Design the member that carries one bearing of a palletizer's rear hoist shaft, between two cross beams 150 mm deep whose facing sides are 480 mm apart. The bearing stands on two steel pillars, 60 mm in diameter and 100 mm high, which rest on a 12 mm pad flush with the beams' tops. Each pillar is held by an M16 bolt from below; the two bolts are 159 mm apart, their midpoint 190 mm from the front beam's face. The shaft runs 210 mm above the beams' tops and loads the bearing with up to 4 kN downward or 5 kN lengthwise from a drive chain; the machine stands indoors, and 600 are needed each year.

The lengthwise pull governs. Acting 252 mm above the member's middle, 5 kN makes a couple of 1.26 kN m. Spread over the 480 mm span, it bends the section at the farther bolt with about 550 N m.

A 120 × 60 × 4 tube in S235, laid flat, carries this at about 27 MPa with its holes deducted. It is sawn square to 480 mm and welded between the beams, with its top 12 mm below theirs to leave room for the pad.

The upper wall has two 19 mm holes for the M16 bolts, wide enough to absorb welding distortion. Below each, the lower wall has a 40 mm hole that lets the bolt, its 30 mm washer and a socket in. The bolt then clamps only the upper wall and the tube isn't crushed.

CAD program (CadQuery, mm):

```python
"""Rear shelf. x runs rearward from midway between the bolts, 190 behind the front beam's face; z = 0 is the tube's middle, 42 below the beams' tops."""

import cadquery as cq

SIDES = (-1, 1)
WIDE = {5: 6.5, 6: 7.5, 8: 10.5, 10: 12.5, 12: 14.5, 16: 19}  # where weldments and folded sheets meet
TOP_TUBE = (80, 150, 3)
SHELF_TUBE = (120, 60, 4)
POST_X = (0, 2850)
CROSS_X = (390, 1265, 1545, 2600, 3160)
SHAFT_X = -20
PILLOW_BOLTS = 159


def box_tube(size, start, end):
    w, h, wall = size
    plane = cq.Workplane("YZ", origin=(start, 0, 0))
    outer = plane.rect(w, h).extrude(end - start).edges("|X").fillet(2 * wall)
    inner = plane.rect(w - 2 * wall, h - 2 * wall).extrude(end - start).edges("|X").fillet(wall)
    return outer.cut(inner)


def shelf_tube(start, end):
    w, h, wall = SHELF_TUBE
    bolts = [(k * PILLOW_BOLTS / 2, 0) for k in SIDES]
    top = cq.Workplane("XY", origin=(0, 0, h / 2)).pushPoints(bolts).circle(WIDE[16] / 2).extrude(-wall)
    bottom = cq.Workplane("XY", origin=(0, 0, -h / 2)).pushPoints(bolts).circle(40 / 2).extrude(wall)  # way in for bolt and socket
    return box_tube(SHELF_TUBE, start, end).cut(top).cut(bottom)


x = POST_X[1] + SHAFT_X

result = shelf_tube(CROSS_X[3] + TOP_TUBE[0] / 2 - x, CROSS_X[4] - TOP_TUBE[0] / 2 - x)
```
